Solder wire of 1.0 mm is driven by a hardened, knurled wheel 14 mm in diameter. The part wanted here is the free wheel that presses the wire against it with 15 N, at wire speeds up to 50 mm/s. One per robot, 200 a year.

It runs on a 695 bearing (13 mm outside, 4 mm wide) on a lever. With the lever shut, the two axes are 17 mm apart, and the wire runs in the bearing's middle plane. From that plane, the lever's face is 5 mm to one side and the axle screw's 8.5 mm head 5 mm to the other. Spacers 7.4 mm across fill the space between.

The wire must stay on its line without being flattened. When it runs out, the wheels meet metal to metal. The wheel must not creep off its bearing.

With axes 17 mm apart and a 14 mm driver, the wheel is 20 mm across. A groove 1.1 mm wide and 0.8 mm deep guides the wire and leaves 0.2 mm standing out for the knurl to bite. The rims limit how far the wire can be squeezed.

At 8 mm wide, the wheel stays 1 mm clear of the lever. The bearing seat is bored 6 mm deep from the screw's side, which puts the bearing exactly behind the groove. The last 2 mm stays as a shoulder with an 11 mm hole, wide enough for the spacer. The shoulder lies between bearing and lever, so the wheel can't creep off either way.

Contact with a hardened knurl would soon wear a soft rim. The wheel is therefore turned from 420 stainless steel and hardened to 48 HRC. The seat is ground afterwards to 12.99 mm, a light press that spares the bearing's clearance. Between seat and groove 2.7 mm of wall remains.

The model, in FreeCAD:

```python
"""Pinch wheel."""

import FreeCAD as App
import Part
from FreeCAD import Vector


def about(size, middle=0):
    return (middle - size / 2, middle + size / 2)


PRESS = 0.01
BEARING_695 = (5, 7.6, 13, 4)
PINCH_D = 20
PINCH_WIDTH = 8
WIRE_D = 1
PINCH_GROOVE = (WIRE_D + 0.1, 0.8 * WIRE_D)


def seat(shape, place, d, depth):
    """A bore for a bearing or shaft, with its lead-in."""
    shape = shape.cut(Part.makeCylinder(d / 2, depth, place))
    return shape.cut(Part.makeCone(d / 2 + 0.4, d / 2, 0.4, place))


def turned(*profile):
    """Revolves a closed profile of (diameter, z) about z."""
    points = [Vector(d / 2, 0, z) for d, z in profile]
    face = Part.Face(Part.makePolygon(points + points[:1]))
    return face.revolve(Vector(0, 0, 0), Vector(0, 0, 1), 360)


(low, high), (a, b), (_, _, bore, width) = about(PINCH_WIDTH), about(PINCH_GROOVE[0]), BEARING_695
floor = PINCH_D - 2 * PINCH_GROOVE[1]
part = turned((bore - 2, low), (PINCH_D, low), (PINCH_D, a), (floor, a), (floor, b), (PINCH_D, b), (PINCH_D, high), (bore - 2, high))
part = seat(part, Vector(0, 0, low), bore - PRESS, width / 2 - low)

result = part.removeSplitter()
Part.show(result)
```
